In front of a self-propelled wrapper runs a soft bumper, and this part is the springy hoop behind its foam: the nose must give way by 200 mm against a leg and come back undamaged, time after time. It ends on two upright plates, 34 wide and 90 high, centred 305 mm to each side of the middle and 78 above the floor, with M5 screws 32 above and below centre; from the plates' front faces, the foam's nose is 635 ahead. The foam, 44 thick and 100 high, is glued round the outside with a nose radius of 280 and legs that spread 7° each toward the rear, while steered wheels inside sweep a 200 mm radius about a point 165 ahead. Yearly need: 500.

The hoop has to bend far and spring back, and that settles the material. If the nose is pressed flat against a wall, strip of 1.2 mm thickness rolled to 236 mm radius sees 206,000 × 1.21 / (2 × 236) = 528 MPa. Mild steel would stay bent, so I take spring steel. A leg can dent it past flat and strain it more, which is to be tested; twice the thickness would double the stress.

The foam's shape gives the rest: 280 less 44 is the 236 mm outer radius, and the legs follow its 7°. They pass the swept circle with about 60 mm to spare. The band is 90 high, so the foam covers its edges by 5 mm above and below.

At each end a tab turns outward and lies flat on the upright plate, with two 5.5 mm holes for its screws. The fold has a 5 mm radius, four times the thickness, to avoid cracking. The strip is laser-cut with its holes, the tabs are folded, and the bow is rolled last, all while the steel is soft. The hoop is then hardened and tempered to a yield point of at least 1,000 MPa: left soft, it would yield at about 500 MPa or less, under the 528 above, and stay bent like mild steel.

The part in build123d (millimetres):

```python
"""Bumper band. The origin is 424.76 behind the front faces of the upright plates, midway between them and 78 above the floor; +x points to the rear.
With the carriage up, on a floor of friction 0.6 to 0.4, the machine stops in
160 to 200 from 50 m/min, but in 255 to 320 from its top speed of 65, which is only for a floor that people are kept off."""

import math
from build123d import *

def sin(degrees):
    return math.sin(math.radians(degrees))


def cos(degrees):
    return math.cos(math.radians(degrees))


def tan(degrees):
    return math.tan(math.radians(degrees))


T1 = 1.21
T2 = 1.9
T3 = 3.04
T5 = 4.76
T6 = 6.35
BEND_R = {T1: 5, T2: 2, T3: 4, T5: 6, T6: 11}
SIDES = (-1, 1)  # left, right
AFT = (1, 0, 0)
BUMPER_X, BUMPER_R, BUMPER_SPLAY, BUMPER_END = -780, 280, 7, -420
FACING_T = 44
BAND_H = 90
ROD_Y = 305
TAB_X, TAB_W, TAB_SCREWS = BUMPER_END - T5 - T1, 34, [(0, -32), (0, 32)]


def outline(corners, mode=Mode.ADD):
    """A polygon in the open sketch; a corner (u, v, r) is rounded."""
    face = Face(Wire.make_polygon([c[:2] for c in corners]))
    if face.normal_at().Z < 0:
        face = Face(Wire.make_polygon([c[:2] for c in corners[::-1]]))
    for u, v, radius in (c for c in corners if len(c) == 3):
        face = face.fillet_2d(radius, [face.vertices().sort_by_distance((u, v, 0))[0]])
    return add(face, mode=mode)


def folded(corners, t):
    """The section of a bent sheet in the open sketch. The corners trace one face, with the metal on their left; (u, v, r) is a rolled corner."""
    points, near, far = [Vector(*c[:2]) for c in corners], [], []
    ways = [(b - a).normalized() for a, b in zip(points, points[1:])]
    for corner, p, before, after in zip(corners, points, [ways[0], *ways], [*ways, ways[-1]]):
        q = p + Vector(0, 0, t).cross(before + after) / (1 + before.dot(after))
        turn, r = before.cross(after).Z, corner[2] if len(corner) == 3 else BEND_R[t]
        radii = ((), ()) if abs(turn) < 1e-6 else ((r + t,), (r,)) if turn > 0 else ((r,), (r + t,))
        near.append((p.X, p.Y, *radii[0]))
        far.append((q.X, q.Y, *radii[1]))
    return outline(near + far[::-1])


def facing(point, way):
    """A place whose z points along way; its x stays the machine's x where it can."""
    return Location(Plane(point, x_dir=(0, 0, 1) if abs(way[0]) > 0.9 else (1, 0, 0), z_dir=way))


def hoop(radius, end):
    """Corners of a line round the bumper at that radius, from its right end to its left."""
    y = radius / cos(BUMPER_SPLAY) + (end - BUMPER_X) * tan(BUMPER_SPLAY)
    return [(end, y), (BUMPER_X - radius / sin(BUMPER_SPLAY), 0, radius), (end, -y)]


right, nose, left = hoop(BUMPER_R - FACING_T, TAB_X)
with BuildPart() as part:
    with BuildSketch():
        folded([(TAB_X, ROD_Y + TAB_W / 2), right, (*nose[:2], nose[2] - T1), left, (TAB_X, -ROD_Y - TAB_W / 2)], T1)
    extrude(amount=BAND_H / 2, both=True)
    with Locations(*[facing((TAB_X, s * ROD_Y, z), AFT) for s in SIDES for _, z in TAB_SCREWS]):
        Cylinder(2.75, 3 * T1, mode=Mode.SUBTRACT)

result = part.part
```
